- Forms the lower half of a pool robot's pump casing and nozzle, and the journal on which the turret swivels.
- Datum: swivel axis and seam plane; depths count down from the seam.
- Upper half: rim radius 77, drawn out to a nose 49 mm wide at x = -94. Screw bosses at (-52, ±48) and (30, ±59) end 2.7 deep. Its spiral wall runs from radius 28.5 to 46 and laps 2.4 deep. The stub that carries the vane leaves its rim toward -y, centred on the seam at x = -7; the stub's ring is 19 mm across and starts at y = -79.
- Impeller: 50 mm across, down to 9.1.
- Nozzle: y from -21.5 to 9.5, up to 7.8 above the seam, jet 18 degrees toward +y.
- Bearing ring: bore 43.5 mm, chamfered 0.9 mm at the top, top at 12.5.
- Locking plate: lies at 26; three hooks at 0, 120 and 240 degrees bear at 23.4, at radius 16 to 18.6. Its screw is at radius 17.6, 60 degrees.
- Screws: 2.9 x 9.5 mm, thread-forming, heads 5.5 mm across.
- Loads: 60 l/min; 90 N lift through the hooks.
- Chlorinated water. 30,000 a year.

Spiral, nozzle, bore and journal all open up or down, so one ABS moulding can hold them without slides.

The floor is 2.3 mm thick and lies 10.2 mm under the seam, 1.1 mm below the impeller. The spiral and duct walls are 2.4 mm thick at the root and stepped at the top to lap with the upper half. One web divides the nozzle.

The spigot is about 43 mm across and leaves roughly 0.3 mm to the bearing ring near its top, more below because of its draft. Water rises through its 38 mm bore.

Three ledges in that bore carry the lift. Each is 2.5 mm thick and 8.6 mm wide. With 30 N at its edge, 2.75 mm from the wall, it sees 82/9 = 9 MPa. A boss beside them takes the lock's screw.

Four sunk seats hide the casing screws, and four holes near the rim, tapering from about 5.3 to 5 mm, drain the space outside the spiral down to some 3 mm above its floor.

The part in FreeCAD (millimetres):

```python
"""Bottom plate. The origin is on the swivel axis and z points up; the seam lies at z = 146.5."""

import math
import FreeCAD as App
import Part
from FreeCAD import Vector

LEAST_DRAFT = 0.7
SHUT_DRAFT = 3  # where the halves of a mould shut on each other
CORNER_R, ROOT_R = 1.2, 0.9  # inside corners between walls, and at the roots of ribs, bosses and thin walls
PILOT_D = 2.3
CLEAR_D = 3.3
BOSS_D = 6.6
HEAD_ROOM = 6.4
FOOT_R, NOSE_X, NOSE_Y, NOSE_R = 77, -94, 24.5, 2
PLATE_Z = 134
SEAM_Z = 146.5
DECK_Z = 160
NOZZLE_Y0, NOZZLE_Y1, NOZZLE_Z1, WEB_Y = -21.5, 9.5, 154.3, -5.5
JET_SKEW = 18
SPIGOT_R, EYE_R, SPIGOT_Z, LUG_R, LUG_Z = 21.4, 19, 120.5, 16.2, 123
VANE_X = -7
VOLUTE_R0, VOLUTE_R1, TONGUE_ANGLE, VOLUTE_WRAP, DUCT_T = 28.5, 46, 198, 298, 2.4
VOLUTE_LAP, VOLUTE_LAP_END = 2.4, -66  # the walls' half lap stays shut when the upper half's deck bows 0.45 under 3 m of water


def tan(degrees):
    return math.tan(math.radians(degrees))


def polar(radius, degrees):
    return radius * math.cos(math.radians(degrees)), radius * math.sin(math.radians(degrees))


PLATE_SCREWS = [(-52, -48), (-52, 48), (30, -59), (30, 59)]
PLATE_SEAT_Z, PLATE_T = 141.5, 2.3
LOCK_SCREW = polar(17.6, 60)
LUG_ANGLES = (0, 120, 240)


def line(a, b):
    return Part.LineSegment(a, b).toShape()


def arc(a, b, c):
    return Part.Arc(a, b, c).toShape()


def turn(before, spot, after, r, inset=0):
    """The start, middle and end of the arc that rounds a corner."""
    a, b = (before - spot).normalize(), (after - spot).normalize()
    half, middle = a.getAngle(b) / 2, (a + b).normalize()
    spot = spot + middle * (inset / math.sin(half))
    return spot + a * (r / math.tan(half)), spot + middle * (r / math.sin(half) - r), spot + b * (r / math.tan(half))


def outline(points, radii=None, z=0, inset=0):
    """A closed outline at height z through the points, counterclockwise, set in by inset, with rounded corners."""
    radii = radii or [0] * len(points)
    spots = [Vector(x, y, z) for x, y in points]
    turns = [turn(before, spot, after, r, inset)
             for before, spot, after, r in zip(spots[-1:] + spots[:-1], spots, spots[1:] + spots[:1], radii)]
    edges = []
    for (start, middle, end), r, following in zip(turns, radii, turns[1:] + turns[:1]):
        if r:
            edges.append(arc(start, middle, end))
        edges.append(line(end, following[0]))
    return Part.Wire(edges)


def stack(*outlines):
    """A ruled loft through the outlines, whose flat sides are true planes."""
    loft = Part.makeLoft(list(outlines), True, True)
    faces, flat = [], False
    for face in loft.Faces:
        if isinstance(face.Surface, Part.BSplineSurface) and face.findPlane() is not None:
            u0, u1, v0, v1 = face.ParameterRange
            normal = face.normalAt((u0 + u1) / 2, (v0 + v1) / 2)
            face = Part.Face(face.OuterWire)
            if face.normalAt(0, 0).dot(normal) < 0:
                face.reverse()
            flat = True
        faces.append(face)
    return Part.Solid(Part.Shell(faces)) if flat else loft


def prism(points, z0, z1, draft):
    """The outline at z0, drawn to z1; it narrows on the way by the draft."""
    return stack(outline(points, z=z0), outline(points, z=z1, inset=abs(z1 - z0) * tan(draft)))


def peg(at, z0, z1, d, draft=LEAST_DRAFT):
    """A round boss or core pin, d across at z0, narrowing toward z1; its seam edge faces away from the swivel axis."""
    base, length = Vector(at[0], at[1], z0), z1 - z0
    if draft:
        body = Part.makeCone(d / 2, d / 2 - length * tan(draft), length, base)
    else:
        body = Part.makeCylinder(d / 2, length, base)
    return body.rotated(base, Vector(0, 0, 1), math.degrees(math.atan2(at[1], at[0])))


def edges_at(body, z):
    return [e for e in body.Edges
            if all(abs(e.valueAt(e.FirstParameter + s * (e.LastParameter - e.FirstParameter)).z - z) < 0.01
                   for s in (0, 0.5, 1))]


def rooted(walls, z, radius):
    """Walls that stand on a floor at z, with rounded roots, on a sole that lies within that floor."""
    sole = Part.makeBox(800, 800, 1, Vector(-400, -400, z - 1))
    joined = sole.multiFuse(walls)
    roots = [e for e in edges_at(joined, z) if e.Length < 790]  # all but the sole's rim
    return joined.makeFillet(radius, roots)


def turned(points, degrees=360):
    """The outline (r, z) revolved about z."""
    spots = [Vector(r, 0, z) for r, z in points]
    return Part.Face(Part.makePolygon(spots + spots[:1])).revolve(Vector(0, 0, 0), Vector(0, 0, 1), degrees)


def spline(points, parameters):
    curve = Part.BSplineCurve()
    curve.interpolate(Points=points, Parameters=parameters)
    return curve.toShape()


def wall_along(path, z0, z1, root, aside=0):
    """A rib on a curve through the points, or aside of it, root thick at z0."""
    curve = Part.BSplineCurve()
    curve.interpolate([Vector(x, y, 0) for x, y in path])
    middle, length = curve.toShape(), curve.length()
    steps = [k / (2 * len(path)) for k in range(2 * len(path) + 1)]
    sections = []
    for z in (z0, z1):
        less = abs(z - z0) * tan(LEAST_DRAFT)
        places = [curve.parameterAtDistance(less + s * (length - 2 * less), curve.FirstParameter) for s in steps]
        left, right = [[middle.valueAt(u) + middle.tangentAt(u).cross(Vector(0, 0, aside + way * (root / 2 - less)))
                        + Vector(0, 0, z) for u in places] for way in (1, -1)]
        sections.append(Part.Wire([spline(left, steps), line(left[-1], right[-1]),
                                   spline(right[::-1], steps), line(right[0], left[0])]))
    return stack(*sections)


def foot_outline(z, inset, radius):
    """The turret's foot: a circle drawn out to the nose."""
    r, x, y = radius - inset, NOSE_X + inset, NOSE_Y - inset * 0.48
    touch = polar(r, math.degrees(math.atan2(y, x) - math.acos(r / math.hypot(x, y))))
    a, b, c, d = Vector(x, -y, z), Vector(touch[0], -touch[1], z), Vector(touch[0], touch[1], z), Vector(x, y, z)
    nose_r = max(NOSE_R - inset, CORNER_R + 0.3)
    a0, a1, a2 = turn(d, a, b, nose_r)
    d0, d1, d2 = turn(c, d, a, nose_r)
    return Part.Wire([line(a2, b), arc(b, Vector(r, 0, z), c), line(c, d0), arc(d0, d1, d2), line(d2, a0), arc(a0, a1, a2)])


def toward_nozzle(y, start=NOSE_X + 1.2):
    """The last two points of a wall that meets the nose at y, at the jet's skew."""
    return [(x, y - (x - NOSE_X) * tan(JET_SKEW)) for x in (start + 10, start)]


def volute_lines():
    """The middle lines of the spiral wall round the impeller, which runs on to the nozzle, and of the duct's other wall; both start at the tongue."""
    spiral = [polar(VOLUTE_R0 + (VOLUTE_R1 - VOLUTE_R0) * k / 12, TONGUE_ANGLE - VOLUTE_WRAP * k / 12) for k in range(13)]
    aside = DUCT_T / 2 + 0.5
    return (spiral + [(-32, -42.6), (-55, -36)] + toward_nozzle(NOZZLE_Y0 - aside),
            [spiral[0], (-45, -5.2), (-64, 1)] + toward_nozzle(NOZZLE_Y1 + aside))


def volute_walls(z0, z1):
    corner = prism([(-85.5, -29.6), (-84.5, -26.6), (-90.5, -24.6)], z0, z1, LEAST_DRAFT)  # fills the wedge between the duct and the rim
    walls = [wall_along(path, z0, z1, DUCT_T) for path in volute_lines()]
    return walls + [peg(volute_lines()[0][0], z0, z1, DUCT_T + 1), corner]


def lap_zone(more=0):
    """Where the volute's walls overlap under the seam: between the tongue and the nose."""
    low, x0 = SEAM_Z - VOLUTE_LAP - more, VOLUTE_LAP_END - more
    zone = Part.makeBox(60 - x0, 120, SEAM_Z - low, Vector(x0, -60, low))
    return zone.cut(peg(volute_lines()[0][0], low, SEAM_Z, 9 - 2 * more, 0))


def lap_halves(side):
    """One half of each volute wall's thickness under the seam, and 0.1 more."""
    return [wall_along(path, SEAM_Z, SEAM_Z - VOLUTE_LAP - 1, 2, side * 0.9) for path in volute_lines()]


def nozzle():
    """The opening in the nose, partly in the bottom plate and partly in the casing's upper half."""
    low = PLATE_Z + PLATE_T + 0.2
    taper = (SEAM_Z - low) * tan(SHUT_DRAFT)
    opening = [(NOZZLE_Y0 + taper, low), (NOZZLE_Y1 - taper, low), (NOZZLE_Y1, SEAM_Z), (NOZZLE_Y1 - taper, NOZZLE_Z1),
               (NOZZLE_Y0 + taper, NOZZLE_Z1), (NOZZLE_Y0, SEAM_Z)]
    way = Vector(1, -tan(JET_SKEW), 0)
    face = Part.Face(outline(opening, [1.5, 1.5, 0, 1.5, 1.5, 0]))
    face.Placement = App.Placement(Vector(NOSE_X, 0, 0) - way * 4, App.Rotation(Vector(1, 1, 1), 120))  # x to y, y to z
    return face.extrude(way * 8)


def nozzle_web():
    path = [(-66, WEB_Y + (NOSE_X + 66) * tan(JET_SKEW))] + toward_nozzle(WEB_Y, NOSE_X + 1.1)
    return wall_along(path, PLATE_Z + 1.5, NOZZLE_Z1 - 0.3, DUCT_T)


RING_Y0 = -79
RING_D = 19


def saddle(inset=0):
    """The half round on the rim, under the seam, that the vane's stub grows from."""
    end, low, high = RING_Y0 + 0.2 + inset, PLATE_Z + 3.6, SEAM_Z + bool(inset)
    half = Part.makeCylinder((RING_D - 0.4) / 2 - inset, -66 - end, Vector(VANE_X, -66, SEAM_Z), Vector(0, -1, 0))
    return half.common(Part.makeBox(40, 40, high - low, Vector(VANE_X - 20, -95, low))).removeSplitter()


def plate_body(inset=0):
    rows = [(PLATE_Z + inset, 0.5 + inset, 63 + 0.6 * inset), (PLATE_Z + 3.5 + 0.6 * inset, 0.3 + inset, 70 + 0.1 * inset),
            (PLATE_Z + 7.5 + 0.3 * inset, 0.15 + inset, 74.5), (SEAM_Z + bool(inset), inset, FOOT_R - 0.4)]
    return stack(*[foot_outline(z, far, r) for z, far, r in rows])


def plate_drains():
    return [peg(polar(71.2, angle), PLATE_Z, SEAM_Z - 2, 5.8, SHUT_DRAFT) for angle in (120, -120, 25, -25)]


def lock_lug(angle):
    """A ledge in the spigot's bore that a hook of the locking plate turns over."""
    lug = turned([(LUG_R, SPIGOT_Z), (EYE_R + 1, SPIGOT_Z), (EYE_R + 1, LUG_Z), (LUG_R, LUG_Z)], 26)
    return lug.rotated(Vector(0, 0, 0), Vector(0, 0, 1), angle - 13)


def make_bottom_plate():
    floor = PLATE_Z + PLATE_T
    plate = plate_body().fuse(saddle()).removeSplitter()
    plate = plate.cut([plate_body(PLATE_T), saddle(PLATE_T)])

    walls = rooted(volute_walls(floor - 0.5, SEAM_Z), floor, CORNER_R).common(plate_body(0.7))
    plate = plate.fuse(walls).removeSplitter()
    zone = lap_zone(0.3)
    plate = plate.cut([nozzle()] + [half.common(zone) for half in lap_halves(-1)])

    room = prism([(NOSE_X + 0.7, NOZZLE_Y0), (-60, NOZZLE_Y0), (-60, NOZZLE_Y1), (NOSE_X + 0.7, NOZZLE_Y1)], floor - 0.5, DECK_Z, 1)
    plate = plate.fuse(rooted([nozzle_web()], floor, ROOT_R).common(room)).removeSplitter()

    within = plate_body(0.8)
    bosses = [peg(at, PLATE_Z, SEAM_Z - 0.5, HEAD_ROOM + 5.4).common(within) for at in PLATE_SCREWS]
    plate = plate.multiFuse(bosses).removeSplitter()
    plate = plate.cut([peg(at, PLATE_Z - 1, PLATE_SEAT_Z, HEAD_ROOM + 1.8, 2) for at in PLATE_SCREWS])
    plate = plate.cut([peg(at, PLATE_SEAT_Z + PLATE_T, SEAM_Z, BOSS_D + 0.15, -4) for at in PLATE_SCREWS]
                      + [peg(at, PLATE_Z, SEAM_Z, CLEAR_D, 0) for at in PLATE_SCREWS])
    plate = plate.cut(plate_drains())

    # spigot of the swivel with the twist lock's ledges and screw boss
    spigot = turned([(0, PLATE_Z + 1), (SPIGOT_R + 0.1, PLATE_Z + 1), (SPIGOT_R - 0.07, SPIGOT_Z + 0.7),
                     (SPIGOT_R - 0.6, SPIGOT_Z), (0, SPIGOT_Z)])
    plate = plate.fuse(spigot).removeSplitter()
    root = [e for e in edges_at(plate, PLATE_Z) if isinstance(e.Curve, Part.Circle) and abs(e.Curve.Radius - SPIGOT_R) < 0.2]
    plate = plate.makeFillet(ROOT_R, root)
    plate = plate.cut(peg((0, 0), SPIGOT_Z, floor + 1, 2 * EYE_R - 0.2, -LEAST_DRAFT))
    plate = plate.multiFuse([lock_lug(a) for a in LUG_ANGLES] + [peg(LOCK_SCREW, SPIGOT_Z, SPIGOT_Z + 10.5, BOSS_D - 0.4)])
    plate = plate.removeSplitter()
    plate = plate.cut(peg(LOCK_SCREW, SPIGOT_Z, SPIGOT_Z + 8.4, PILOT_D, 0))
    return plate.removeSplitter()


result = make_bottom_plate()
Part.show(result)
```
